Close the front of a floor-standing electrical console, and let an electrician take the front off.

- Datum: lower edge of the console's back, on its middle. The side walls are at x = ±180. The front frame's outer face is at y = −196.
- The opening in the frame is 332 mm wide, from z = 49 to 636.
- The side walls have M4 threads at y = −183, at z = 80, 340 and 600.
- A foam strip, 8 mm wide and 3 mm thick, seals against oil mist and should be pressed to 2 mm.
- A desk projects over the front from z = 710.
- The shop tumbles edges only on pieces up to 300 mm.
- 30 a year.

The threads are in the side walls, so the door has to wrap round them. A U in 2 mm DC01 does that with two bends, and the side flanges also stiffen the long edges.

It is 365 mm wide outside and 361 inside, which leaves 0.5 mm a side over the console. From z = 35 to 650 it overlaps the opening by 14 mm at top and bottom, room for the 8 mm foam, and stays 60 mm under the desk.

The screws go in sideways and can't squeeze the foam, so their position must. The six 4.5 mm holes sit so that the inner face stands 2 mm off the frame. The flanges reach back 26 mm, past the holes. At 615 mm the door is too long for the tumbler, so its edges are broken by hand.

The model, in CadQuery:

```python
"""Console door."""

import cadquery as cq

CLEAR = {3: 3.2, 4: 4.5, 5: 5.5, 6: 6.6, 8: 9, 10: 11, 12: 13.5, 16: 17.5, 20: 22}
EDGE_BREAK = 0.3  # on cut edges that a hand meets; drawn on the large sheets and sawn ends that are brushed to it, and left undrawn on plates that the mill chamfers
SHEET, BEND_R, LAP_PLAY = 2, 2, 0.5  # boxes and covers; a lid or door laps with this play on each side
DOOR_FLANGE = 26
DOOR_SCREW_IN = 11
GASKET_GAP = 2
CONSOLE_W = 360
CONSOLE_D = 194
CONSOLE_DOOR = (35, 650)
CONSOLE_SCREW_Z = (80, 340, 600)


def channel(origin, w, leg, length, t=SHEET, r=BEND_R):
    """Sheet bent to a U, w outside: its back lies on the origin's x axis, and its two legs point to +y."""
    x, y, z = origin
    inside = (
        cq.Workplane("XY", origin=(x, y + t, z))
        .box(w - 2 * t, leg, length, centered=(True, False, False))
        .edges("|Z and <Y")
        .fillet(r)
    )
    return (
        cq.Workplane("XY", origin=origin)
        .box(w, leg, length, centered=(True, False, False))
        .edges("|Z and <Y")
        .fillet(r + t)
        .cut(inside)
    )


width = CONSOLE_W
deep = CONSOLE_D
z = CONSOLE_DOOR
screws = CONSOLE_SCREW_Z

door = channel(
    (0, -deep - 2 * SHEET - GASKET_GAP, z[0]),
    width + 2 * (SHEET + LAP_PLAY),
    DOOR_FLANGE,
    z[1] - z[0],
)

# Along both sides of the sheet's narrow, cut faces
door = (
    door.faces("|Z or >Y")
    .edges()
    .filter(lambda edge: edge.Length() > SHEET + EDGE_BREAK)
    .chamfer(EDGE_BREAK)
)

screw_holes = (
    cq.Workplane("YZ", origin=(-width, 0, 0))
    .pushPoints([(DOOR_SCREW_IN - deep, screw_z) for screw_z in screws])
    .circle(CLEAR[4] / 2)
    .extrude(2 * width)
)

result = door.cut(screw_holes)
```
